Moist air from a scrubber-dryer's suction fan has to get down to a muffler behind the machine's base. This part is the drop between them, fixed to the rear bulkhead.

Above is a rubber elbow, its mouth 657 mm over the floor; below, the muffler's soft cuff with its mouth at 282 mm, straight underneath. Both have 36 mm bores that stretch over a 38 mm pipe, and each is tightened by a hose clip 9 mm wide. A rubber-lined 38 mm clamp holds the run at 512 mm. The fan's 12 kPa is the most pressure it can see. Droplets and detergent come along with the air. 300 a year.

Both mouths lie on one vertical line, so a straight tube does the job: stainless 304, 38.1 mm outside, sawn to length and passivated against detergent. A hose would also seal, but it could sag and would need more than one clamp.

The mouths are 375 mm apart. I add 18 mm of grip in the elbow and 15 mm in the muffler, enough for a 9 mm clip at each end, which makes 408 mm.

The 1.5 mm wall is set by clamping and handling. At 12 kPa the hoop stress is only 0.012 × 35.1 / (2 × 1.5) = 0.14 MPa. The 35 mm bore nearly matches the 36 mm of the cuffs, so the air meets hardly any step.

CAD program (build123d, mm):

```python
"""Exhaust pipe. z = 0 is its upper end, 675 mm over the floor, and z runs down."""

from functools import cache
from build123d import *

SUCTION_D = 38.1
SUCTION_WALL = 1.5
EXHAUST_L = 408
BOTTOM = (Align.CENTER, Align.CENTER, Align.MIN)


def disc(diameter, z0, z1, centre=(0, 0), mode=Mode.ADD):
    with Locations((*centre, z0)):
        Cylinder(diameter / 2, z1 - z0, align=BOTTOM, mode=mode)


def bore(diameter, z0, z1, centre=(0, 0)):
    disc(diameter, z0, z1, centre, Mode.SUBTRACT)


def round_tube(outside, wall, length):
    with BuildPart() as tube:
        disc(outside, 0, length)
        bore(outside - 2 * wall, 0, length)
    return tube.part


EXHAUST = (SUCTION_D, SUCTION_WALL, EXHAUST_L)


@cache
def make_exhaust_pipe():
    return round_tube(*EXHAUST)


result = make_exhaust_pipe()
```
